A double-acting air cylinder needs an adjustable end to its down stroke, anywhere from 9 to 50 mm. Its 10 mm tail rod stands 100 mm out of the top when the piston is up. The first 51 mm pass through the seal and are plain; the rest is threaded M10 x 1.25. The part travels on that rod and lands on the cylinder's flat aluminium end with up to 261 N, about twice a second. It is set by hand and must then keep its place. There is room up to 25 mm from the rod's axis. Production is 300 a year.

At the shortest stroke the landing face is only 9 mm above the cylinder, but the thread starts at 51 mm. So the nut has a skirt of 51 - 9 = 42 mm, bored to 11 mm to clear the plain rod, with 10 mm of thread above it. At the 50 mm setting 8 mm of that thread are still on the rod.

It is turned from free-cutting steel and zinc-plated. The 20 mm diameter suits the fingers and leaves the skirt a 4.5 mm wall. Inside its 1 mm chamfer the landing face measures 18 mm over an 11 mm bore, or 159 mm2. The pressure is 261 / 159 = 1.6 MPa, which is easy on the aluminium.

An M4 x 5 set screw with a brass pad enters from the side at the middle of the thread and locks the setting. A bare steel point would bruise the rod's thread, and the nut would no longer turn by hand.

The gap under the skirt is up to 50 mm high, and left open it would shut on a finger with up to 261 N. So a fixed guard stands round the nut on the cylinder's end: a tube of 24 mm bore and 28 mm outside diameter, 51 mm high in all, turned from aluminium in one piece with a foot 36 mm across and 3 mm thick. The foot reaches 18 mm from the rod's axis, within the 25 mm of room. It is glued down, with 2 mm shims between tube and nut to centre it while the glue sets. The tube covers the gap at every setting. The nut's 20 mm diameter leaves 2 mm all round, too narrow for a finger, and its top is still 52 - 51 = 1 mm above the tube when it lands, so nothing shuts at the rim. With the piston up, at least 9 + 52 - 51 = 10 mm of the nut stand out of the tube to be turned by, and the set screw is still in reach, at least 9 + 47 = 56 mm above the cylinder. The nut must not be put to use without this guard. The program below builds each as a piece of its own, since one moves and the other stands still: its result is the nut, and the guard is kept beside it under its own name.

The model, in CadQuery:

```python
"""Stop nut. On the cylinder's M10 x 1.25 tail rod; its skirt reaches down over the plain rod, lands on the cylinder and ends the stroke. A fixed guard round it keeps fingers out."""

import cadquery as cq

ROD_D = 10
NUT_D = 20
NUT_L = 52
NUT_THREAD, NUT_BORE = 10, 11
NUT_SKIRT = NUT_L - NUT_THREAD
NUT_SCREW_Z = NUT_SKIRT + 5
NUT_SCREW_D = 4

nut = (
    cq.Workplane("XY")
    .circle(NUT_D / 2)
    .extrude(NUT_L)
    .faces("<Z or >Z")
    .edges()
    .chamfer(1)
    .faces(">Z")
    .workplane(origin=(0, 0, NUT_L))
    .hole(ROD_D)
)
skirt_bore = cq.Workplane("XY").circle(NUT_BORE / 2).extrude(NUT_SKIRT)
screw_hole = (
    cq.Workplane("YZ", origin=(NUT_D / 2, 0, NUT_SCREW_Z))
    .circle(NUT_SCREW_D / 2)
    .extrude(-(NUT_D / 2 - 4))
)

result = nut.cut(skirt_bore).cut(screw_hole)
```
